This shaft carries a putter on an arm and turns it by up to 10° each way. Distances run from its front end. A clevis with a 16 mm keyed bore grips the first 33 mm. Two sealed bearings, 20 × 42 × 12 mm, stand at 77 to 89 mm and 108 to 120 mm, in one housing bore. A fork with a 16 mm keyed bore grips the last 40 mm, from 124 to 164 mm. Both keys are 5 × 5 × 28 mm and must point the same way. Between clevis and bearings the shaft passes a 27 mm slot with brushes. The fork applies up to 20 N m. A player leaning on the club puts 150 N across the shaft, 431 mm ahead of its front end. Fifty a year, indoors.

Bending decides the steel. Where the shaft leaves the clevis, the leaning player's 150 N acts at 464 mm: 70 N m on a 16 mm section is 173 MPa, and a key seat starts only 2.5 mm away. Mild steel at 235 MPa would leave nothing for that notch, so it is 42CrMo4.

From there back the shaft grows at once to 19 mm, for stiffness and to let the front bearing slide on freely, and then to ground seats of 20 mm. The inner corner of the step from 16 to 19 mm lies just where the bending is highest; left sharp, with 0.1 mm or less, it would raise the 173 MPa to over 500. So it is turned with a radius of 0.4 mm, which the 0.5 mm chamfer of the clevis's bore clears; the 173 MPa then peak at about 380 MPa, half of what quenched and tempered 42CrMo4 bears before it yields. A 25 mm collar fills the 19 mm between the bearings. Each bearing is pushed on from its own end up to the collar, so no rings or grooves are needed.

The shaft is turned from each end, then both seats are ground in one holding so that they share an axis. The two key seats are milled in line in one clamping, which sets the arm square to the fork.

The model, in CadQuery:

```python
"""Holder shaft, along z, which runs backward; its front end lies at z = -278."""

import cadquery as cq

KEY_SUNK = {5: 3, 8: 4}
LEAD_IN = 0.5
GRIP = 0.01
STEP_ROUND = 0.4  # in the corner behind the clevis, whose bore has a chamfer of 0.5
HOLDER_BEARING, HOLDER_BEARING_U = (20, 42, 12), (-201, -170)  # 6004
HOLDER_NOSE, HOLDER_COLLAR, HOLDER_KEY = 16, 25, (5, 28)
FORK_U = (-154, -114)
CLEVIS_U = (-321, -245)
CLEVIS_HUB = (34, 16)
ARM_U = CLEVIS_U[1] - CLEVIS_HUB[0]


def turned(outline):
    """Revolves (diameter, z) corners about z."""
    return cq.Workplane("XZ").polyline([(d / 2, z) for d, z in outline]).close().revolve(360, (0, 0, 0), (0, 1, 0))


def stepped(*steps):
    """The outside of a shaft from (diameter, from, to) steps that follow one another upward, each end, and each step of more than 1.5 in diameter, chamfered."""
    outline = []
    for k, (d, low, high) in enumerate(steps):
        under, over = steps[k - 1][0] if k else 0, steps[k + 1][0] if k + 1 < len(steps) else 0
        outline += [(d - 2 * LEAD_IN, low), (d, low + LEAD_IN)] if d > under + 3 * LEAD_IN else [(d, low)]
        outline += [(d, high - LEAD_IN), (d - 2 * LEAD_IN, high)] if d > over + 3 * LEAD_IN else [(d, high)]
    return outline


def solid(outline):
    return [(0, outline[0][1]), *outline, (0, outline[-1][1])]


def key_seat(d, key, z):
    """A DIN 6885 seat toward +x in a shaft along z."""
    wide, long = key
    return cq.Workplane("YZ", origin=(d / 2 - KEY_SUNK[wide], 0, z)).slot2D(long, wide, 90).extrude(wide)


HOLDER_SEAT = HOLDER_BEARING[0] + GRIP
HOLDER_SHAFT_OUTLINE = stepped((HOLDER_NOSE - 0.02, ARM_U + 1, CLEVIS_U[1]), (HOLDER_BEARING[0] - 1, CLEVIS_U[1], HOLDER_BEARING_U[0] - 2),
                               (HOLDER_SEAT, HOLDER_BEARING_U[0] - 2, HOLDER_BEARING_U[0] + HOLDER_BEARING[2]),
                               (HOLDER_COLLAR, HOLDER_BEARING_U[0] + HOLDER_BEARING[2], HOLDER_BEARING_U[1]), (HOLDER_SEAT, HOLDER_BEARING_U[1], FORK_U[0]), (HOLDER_NOSE - 0.02, *FORK_U))
HOLDER_KEY_U = (sum(FORK_U) / 2, (ARM_U + 1 + CLEVIS_U[1]) / 2)

reach = HOLDER_NOSE / 2 + 0.1
step_corner = cq.selectors.BoxSelector((-reach, -reach, CLEVIS_U[1] - 0.1), (reach, reach, CLEVIS_U[1] + 0.1), boundingbox=True)
shaft = turned(solid(HOLDER_SHAFT_OUTLINE)).edges(step_corner).fillet(STEP_ROUND)
for u in HOLDER_KEY_U:
    shaft = shaft.cut(key_seat(HOLDER_NOSE, HOLDER_KEY, u))

result = shaft
```
